A technician sets a generator's voltage regulator by moving push-on jumpers between seven upright blades. The part wanted here holds and shields those blades on the circuit board.

- Datum: the board's top and the blades' centre line. Blade pitch is 12.7 mm.
- Each blade is 6.3 x 0.8 mm, with its tip at 15 mm. Its 7.6 mm wide shoulder rests at 6 mm.
- Below the shoulder, a 4 x 0.8 mm shank has barbs to 4.4 mm wide, 1.1 mm down, and stands on the board; a tail 1.6 mm wide goes on into it.
- Receptacles are 7.6 mm wide and up to 3.6 mm thick. Their flat backs lie 0.7 mm in front of the blades' centre line.
- Pushing one on takes up to 80 N.
- Unused blades may carry over 500 V. The generator's cover guards the regulator.
- Resin is poured round the part to 4.5 mm and must stay off the contacts.
- Volume: 20,000 a year.

Barbed blades are pressed in, so the material should be tough: PA6 V0, injection moulded. The cells open upwards and the pockets downwards, so the tool parts at the foot without slides.

Seven cells, each 11.2 x 6.4 mm outside, are joined by a low plinth and a narrow full-height web. They are 16 mm high, which keeps the blade tips 1 mm below the rim. That does not keep a fingertip off them: it can press into the mouth and touch a live blade. Only the cover guards against this, so the generator must be stopped before the cover is opened and a jumper moved. The mouths are 8.4 x 4.2 mm, and the long walls thin to about 0.9 mm at the top.

The blades stand 1.1 mm forward of the cells' centres, because a receptacle is thicker behind the blade than in front. This leaves a 3.6 mm receptacle 0.2 mm free on either side. With the blades only 0.9 mm forward, it would have 0.4 mm in front but 0.01 mm behind, which moulding tolerances would use up.

The seats lie at 6 mm, 1.5 mm above the resin, and are 2.2 mm thick. An 80 N push shears one at about 80 / (2 x 8.4 x 2.2) = 2 MPa. Slots of 4.1 x 0.9 mm grip the barbs, and chamfers guide the shanks in.

The part in CadQuery (millimetres):

```python
"""Selector housing, on the board's top at z = 0; y = 0 is the cells' centre line, and the blades' lies at BLADE_Y."""

import math
import cadquery as cq

FINE_DRAFT = 0.6
SLOT_PLAY = 0.1
LEAD_IN, LEAD_ANGLE = 0.6, 30  # chamfer at the mouths of the slots
CELLS = 7
CELL_PITCH = 12.7
CELL_L, CELL_W, CELL_H, CELL_R, LINK_W, PLINTH_H = 11.2, 6.4, 16, 0.8, 3.2, 6
MOUTH_L, MOUTH_W = 8.4, 4.2
BLADE_Y = -1.1  # the blade stands forward in its cell, to leave room behind it for the rolls of receptacles up to 3.6 mm thick
SEAT_Z, SEAT_T = 6, 2.2
BLADE_T = 0.8
SHANK_W = 4


def cell_rects(length, width, y=0, z=0):
    """One rectangle in each cell, at height z."""
    return (
        cq.Workplane("XY", origin=(0, y, z))
        .rarray(CELL_PITCH, 1, CELLS, 1)
        .rect(length, width)
    )


def make_selector_housing():
    cell = (
        cq.Workplane("XY")
        .placeSketch(cq.Sketch().rect(CELL_L, CELL_W).vertices().fillet(CELL_R))
        .extrude(CELL_H, taper=FINE_DRAFT)
        .val()
    )
    cells = (
        cq.Workplane("XY")
        .rarray(CELL_PITCH, 1, CELLS, 1)
        .eachpoint(lambda loc: cell.moved(loc))
    )
    plinth = (
        cq.Workplane("XY")
        .rect((CELLS - 1) * CELL_PITCH, CELL_W)
        .extrude(PLINTH_H, taper=FINE_DRAFT)
    )
    link = (
        cq.Workplane("XY")
        .rect((CELLS - 1) * CELL_PITCH, LINK_W)
        .extrude(CELL_H, taper=FINE_DRAFT)
    )
    housing = plinth.union(link).union(cells)

    mouths = cell_rects(MOUTH_L, MOUTH_W, z=CELL_H).extrude(SEAT_Z - CELL_H, taper=FINE_DRAFT)
    recesses = cell_rects(MOUTH_L + 0.6, MOUTH_W).extrude(SEAT_Z - SEAT_T, taper=FINE_DRAFT)

    slot_l, slot_w = SHANK_W + SLOT_PLAY, BLADE_T + SLOT_PLAY
    slots = cell_rects(slot_l, slot_w, y=BLADE_Y).extrude(SEAT_Z)

    # the lead-in is widest at the seat and narrows down to the slot
    flare = 2 * LEAD_IN * math.tan(math.radians(LEAD_ANGLE))
    lead_ins = cell_rects(slot_l + flare, slot_w + flare, y=BLADE_Y, z=SEAT_Z).extrude(
        -LEAD_IN, taper=LEAD_ANGLE
    )
    return housing.cut(mouths).cut(recesses).cut(slots).cut(lead_ins)


result = make_selector_housing()
```
